The hand of a cleanroom robot turns on this hub, driven by a 16 mm AT3 belt from a still 24-tooth pulley, so that the hand turns half as far as the link under it. Heights count from the hub's lower face: two 17 × 26 × 5 mm angular contact bearings on a fixed post lie at 0 to 5 and 14 to 19 mm, with a 25 mm locknut above; a 50 mm belt flange with three M2 screws on a 35 mm circle closes the bottom; the link's lid starts at 24 mm, with a 45 mm hole and, in its underside, a groove from 49 to 54 mm diameter, 1.5 mm deep; and the hand rests at 29 mm, with a 29 mm recess 2.5 mm deep, four M3 screws and a 3 mm pin on a 36 mm circle. The belt pulls up to 750 N, the hand's weight tips the hub with 4 N m, bearing grease must not reach the air above, and 200 are made a year.

Half the motion from a 24-tooth pulley needs 48 teeth. They are 17 mm long, with a tip diameter of 45.4 mm, and surround the lower bearing and most of the upper one. The belt's middle is at 8.5 mm, between bearing centres at 2.5 and 16.5 mm, so the two share its pull almost evenly.

The hub is turned from aluminium 6061-T6, with bearing seats 0.01 mm under size. A 49 mm shoulder directly above the teeth guides the belt but leaves a cutter no run-out, so the grooves are spark-eroded from the open lower end. That is why the lower belt flange is a separate piece. Hard anodising protects the teeth. The bearing seats with the shoulder between them, the pilot for the hand, the pin hole and the threads are masked: a layer 0.04 mm thick grows by half outward, so it would narrow a seat by 0.04 mm and turn the press of 0.01 mm into 0.05 mm. It would also widen the pilot from 28.97 to 29.01 mm, too much for the hand's 29 mm recess.

Above the shoulder, a rib from 50 to 53 mm diameter runs in the lid's groove with 0.5 mm of air at each side. The trough inside the rib catches grease. The top narrows to 44 mm to pass the lid, and ends in a 2 mm pilot for the hand.

The part in CadQuery (millimetres):

```python
"""Wrist hub."""

import math
import cadquery as cq

TOOTH_PITCH = 3
PILOT_PLAY = 0.03
RING_PRESS, PEG_PRESS = 0.01, 0.02  # interference of an outer ring and of a pin
PIN_ROOM = 1.5  # the room past a dowel's end
BEARINGS = {"71803": (17, 26, 5)}
LINK_GAP = 2
LOWER_Z = 685
LOWER_H = 37
LOWER_LID = 4
UPPER_H = 35
UPPER_LID = 3
UPPER_Z = LOWER_Z + LOWER_H + LOWER_LID + LINK_GAP
WRIST_TEETH = 48
BELT_FLANGE = (2.5, 1.5)
ARM_TOOTH = (1.5, 1.1, 25)
ARM_PITCH_LINE = 0.2
ARM_TEETH_W = 17
UPPER_BELT_Z = 739
WRIST_FLANGE_CIRCLE = 35
JOINT_PILOT = 29
WRIST_HUB_D = 44
WRIST_WAIST = 49
HAND_CIRCLE = 36
WRIST_NUT_Z = 758
MAZE_GAP, MAZE_LIP, MAZE_RIB, MAZE_DEPTH = 0.5, 2, 1.5, 1.5  # labyrinth: a rib of the hub runs in a groove of the link's lid
MAZE_TROUGH = MAZE_LIP + 2 * MAZE_GAP
HAND_Z = UPPER_Z + UPPER_H + UPPER_LID + LINK_GAP
HAND_T = 5
WRIST_PILOT_H = 2
PITCH = {2: 0.4, 3: 0.5}
PIN_D, PIN_LENGTH, PIN_OUT = 3, 10, 4


def tap(places, d, length):
    """Blind tapped holes, with two pitches of thread and two of core hole past the tip. Each place lies under a head, with the shank along its -z."""
    pitch = PITCH[d]
    thread = places.circle(d / 2).extrude(-(length + 2 * pitch))
    core = places.circle((d - pitch) / 2).extrude(-(length + 4 * pitch))
    return thread.union(core)


def half_section(outside, inside, edge=0.3):
    """The section of a turned piece, from steps of (diameter, up to z) that begin at z = 0; its outer corners are broken by edge."""

    def stairs(steps):
        return [cq.Vector(d / 2, z) for (d, top), low in zip(steps, (0, *(z for _, z in steps))) for z in (low, top)]

    path, points = stairs(outside) + stairs(inside)[::-1], []
    for a, b, c in zip(path[-1:] + path, path, path[1:] + path[:1]):
        if (b - a).cross(c - b).z > 0 and min((b - a).Length, (c - b).Length) > 2.5 * edge:
            points += [b + (a - b).normalized() * edge, b + (c - b).normalized() * edge]
        else:
            points.append(b)
    return [(p.x, p.y) for p in points]


def arm_tip_d(teeth):
    return teeth * TOOTH_PITCH / math.pi - 2 * ARM_PITCH_LINE


def arm_tooth(root=0):
    """The corners of an AT3 tooth that points toward -x from a belt whose inside lies at x = root."""
    (tip, depth, flank), into = ARM_TOOTH, ARM_PITCH_LINE
    half = tip / 2 + (depth + into) * math.tan(math.radians(flank))
    return [(root - depth, -tip / 2), (root + into, -half), (root + into, half), (root - depth, tip / 2)]


def arm_grooves(teeth, width):
    tooth = cq.Workplane("XY").polyline(arm_tooth()).close().extrude(width).val()
    return (
        cq.Workplane("XY")
        .polarArray(arm_tip_d(teeth) / 2, 180 / teeth, 360, teeth)
        .eachpoint(lambda loc: tooth.moved(loc))
    )


def maze_flange(waist, hub, lid):
    """The steps of a hub's outside from its waist up to its rib, for a lid whose underside is at this height."""
    return [(waist, lid - MAZE_GAP - MAZE_LIP), (hub + 2 * (MAZE_TROUGH + MAZE_RIB), lid - MAZE_GAP + MAZE_DEPTH)]


def maze_groove(inner, wide, z):
    return cq.Workplane("XY", origin=(0, 0, z)).circle(inner / 2 + wide).circle(inner / 2).extrude(MAZE_DEPTH)


_, outer, wide = BEARINGS["71803"]
seat, lid = HAND_Z - UPPER_BELT_Z, UPPER_Z + UPPER_H - UPPER_BELT_Z

section = half_section(
    [
        (arm_tip_d(WRIST_TEETH), ARM_TEETH_W),
        *maze_flange(WRIST_WAIST, WRIST_HUB_D, lid),
        (WRIST_HUB_D, seat),
        (JOINT_PILOT - PILOT_PLAY, seat + WRIST_PILOT_H),
    ],
    [
        (outer - RING_PRESS, wide),
        (outer - 3, WRIST_NUT_Z - wide - UPPER_BELT_Z),
        (outer - RING_PRESS, seat + WRIST_PILOT_H),
    ],
)

# Wrist plate screws from above, wrist flange screws from below
hand_screws = cq.Workplane("XY", origin=(0, 0, seat + HAND_T)).polarArray(HAND_CIRCLE / 2, 45, 360, 4)
flange_screws = cq.Workplane(
    cq.Plane(origin=(0, 0, -BELT_FLANGE[1]), xDir=(1, 0, 0), normal=(0, 0, -1))
).polarArray(WRIST_FLANGE_CIRCLE / 2, 60, 360, 3)

# Reamed hole that the timing pin is pressed into
pin_hole = (
    cq.Workplane("XY", origin=(HAND_CIRCLE / 2, 0, seat))
    .circle((PIN_D - PEG_PRESS) / 2)
    .extrude(-(PIN_LENGTH - PIN_OUT + PIN_ROOM))
)

result = (
    cq.Workplane("XZ")
    .polyline(section)
    .close()
    .revolve(360, (0, 0, 0), (0, 1, 0))
    .cut(arm_grooves(WRIST_TEETH, ARM_TEETH_W))
    .cut(maze_groove(WRIST_HUB_D, MAZE_TROUGH, lid - MAZE_GAP))
    .cut(tap(hand_screws, 3, 12))
    .cut(tap(flange_screws, 2, 6))
    .cut(pin_hole)
)
```
